A bench robot arm turns on its base; this lid closes the base and carries that first joint. Datum: turning axis, with z from the bench.
- Base shell below: top at z = 62; outline a half circle R36.5 running straight to x = 90, corners R6. Tongues 1.4 high and thick, at y ±(33.6–35), x 38–58, and at x 87.1–88.5, y ±(16–24).
- Six M3 through bolts at (±32.6, 0), (0, ±32.6), (84, ±30), nuts on top.
- Gear unit hangs from z = 62: M3 screws at (−16, 25.5) and (16, −25.5); Ø4.5 spring pins, 3 mm proud, at (16, 25.5) and (−16, −25.5).
- Its Ø52.7 fixed ring reaches in to z = 65.6; its Ø50 ring turns up to z = 83.2. Bearings 40 × 52 × 7 at z 84–91 and 116–123.
- Hall switch, 4.1 wide, on −x at radius 28.6, z = 79.5.
- The turning shoulder starts at z = 124.5.
- Overturning load 16 N m.
- Ten a year, dry room.

The overturning load decides the shape. With bearing centres 32 mm apart each takes 16 / 0.032 = 500 N, so lid and neck are one piece and the force has no joint to cross.

The neck is Ø65 and ends at z = 123, 1.5 mm below the turning shoulder. Round the Ø53 gear chamber its wall is 6 mm. The plain section sees 16,000 / 15,000 mm³ = 1.1 MPa, and somewhat more where the nut pockets cut its foot. That is little enough for PETG printed upright, with the load across the layers. Upright printing also suits the bearing seats, which are milled to Ø51.92 afterwards.

The lid is only 4 mm thick. Screws and spring pins of the gear unit therefore stand at separate places, with short 4 mm inserts for the screws. Four hexagonal pockets at the neck's foot keep the nuts there from turning. Shallow grooves drop over the shell's tongues.

The model, in CadQuery:

```python
"""Base cover. The lid of the base, with the neck that holds the first axis's reducer."""

import math
import cadquery as cq

SHOULDER_HEIGHT = 167
OFFSET = 91.5  # between the origins of two housings that are screwed together
PRESS = 0.08
PUSH = 0.2
SLIDE = 0.6
LEAD_IN = 0.6
M3_CLEAR = 3.4
INSERT_SHORT = (3, 4, 4)
NOSE = 47.5
CHAMBER_D, RING_SEAT, RING_SCREW = 53, 5, (16, 25.5)
SLEEVE = (4.5, 10, 0.5)
BEARING = (40, 52, 7)
BEARING_BACK = 27
BEARING_SHOULDER = 49
HALL = (1.5, 4.1, 3)
HALL_X = 28.6
HOME_Z = 22.5
FAST_SLEEVE = 7
MOTOR_FACE = -9
BASE_R, BASE_END, BASE_CORNER, BASE_WALL, LIP = 36.5, 90, 6, 2.9, 1.4
COVER_Z = 62
COVER_T = 4
NECK_D = 65
BASE_BOLT_AT = 32.6
NECK_SCREWS = [(-BASE_BOLT_AT, 0), (0, BASE_BOLT_AT), (0, -BASE_BOLT_AT), (BASE_BOLT_AT, 0)]
END_SCREWS = [(84, 30), (84, -30)]
BASE_SCREWS = NECK_SCREWS + END_SCREWS
NUT_M3 = (5.5, 2.4)
NECK_ORIGIN = SHOULDER_HEIGHT - OFFSET
BASE_ORIGIN = COVER_Z - RING_SEAT
NECK_SPAN = NECK_ORIGIN - BASE_ORIGIN  # the first axis has its bearings so much further apart


def rounds(d, start, end, spots=((0, 0),)):
    return cq.Workplane("XY").workplane(offset=start).pushPoints(spots).circle(d / 2).extrude(end - start)


def block(xs, ys, zs):
    size = [abs(b - a) for a, b in (xs, ys, zs)]
    return cq.Workplane("XY").box(*size).translate(tuple(sum(ends) / 2 for ends in (xs, ys, zs)))


def insert_holes(thread, length, hole, mouth, spots, beyond=2.5):
    """The seat of a heat-set insert, with room for the screw's tip behind it."""
    return rounds(hole, mouth, mouth + length, spots).union(rounds(thread + 0.3, mouth, mouth + length + beyond, spots))


def corners(x, y):
    return [(x, y), (-x, y), (-x, -y), (x, -y)]


RING_SCREWS = corners(*RING_SCREW)


def gear_chamber(mouth):
    """The output ring's chamber, two bearing seats either side of a shoulder, and the groove of the home sensor."""
    chamber, seat, shoulder = CHAMBER_D / 2, (BEARING[1] - PRESS) / 2, BEARING_SHOULDER / 2
    rear, front = BEARING_BACK + BEARING[2], mouth - BEARING[2]
    profile = [
        (0, RING_SEAT), (chamber + LEAD_IN, RING_SEAT), (chamber, RING_SEAT + LEAD_IN),
        (chamber, BEARING_BACK - LEAD_IN), (seat, BEARING_BACK), (seat, rear), (shoulder, rear),
        (shoulder, front), (seat, front), (seat, mouth - LEAD_IN), (seat + LEAD_IN, mouth), (0, mouth),
    ]
    room = cq.Workplane("XZ").polyline(profile).close().revolve(360, (0, 0), (0, 1))
    groove = block((-HALL_X, 0), (-HALL[1] / 2 - PUSH, HALL[1] / 2 + PUSH), (MOTOR_FACE - 6, HOME_Z + HALL[2] / 2))
    return room.union(groove)


def base_plate(start, end):
    plate = block((0, BASE_END), (-BASE_R, BASE_R), (start, end)).edges("|Z and >X").fillet(BASE_CORNER)
    return plate.union(rounds(2 * BASE_R, start, end))


def base_tongues(inset, width, start, end):
    """Four ribs along the walls, so far inside the outline; cut from the lid, they leave the grooves for the shell's tongues."""
    y, x, more = BASE_R - inset, BASE_END - inset, SLIDE
    tongues = block((38 - more, 58 + more), (y - width, y), (start, end))
    tongues = tongues.union(block((x - width, x), (16 - more, 24 + more), (start, end)))
    return tongues.mirror("XZ", union=True)


BASE_RING_SCREWS, BASE_SLEEVE_HOLE = RING_SCREWS[1::2], SLEEVE[1] - FAST_SLEEVE + PUSH  # the lid is thin, so here screws and spring pins stand apart

chamber = (
    rounds(NECK_D, RING_SEAT, NOSE + NECK_SPAN)
    .faces(">Z").edges().chamfer(0.8)
    .union(base_plate(RING_SEAT, RING_SEAT + COVER_T))
    .cut(gear_chamber(NOSE + NECK_SPAN))
    .cut(rounds(SLEEVE[0], RING_SEAT, RING_SEAT + BASE_SLEEVE_HOLE, RING_SCREWS[::2]))
    .cut(insert_holes(*INSERT_SHORT, RING_SEAT, BASE_RING_SCREWS, beyond=1.5))
)

traps = (
    cq.Workplane("XY").workplane(offset=COVER_Z + COVER_T)
    .polarArray(BASE_BOLT_AT, 0, 360, 4)
    .polygon(6, (NUT_M3[0] + PUSH) / math.cos(math.pi / 6))
    .extrude(NUT_M3[1] + 1.2)
)

cover = (
    chamber.translate((0, 0, BASE_ORIGIN))
    .cut(base_tongues(BASE_WALL - LIP - PUSH / 2, LIP + PUSH, COVER_Z, COVER_Z + LIP + PUSH))
    .cut(rounds(M3_CLEAR, COVER_Z, COVER_Z + COVER_T, BASE_SCREWS))
    .cut(traps)
)

result = cover
```
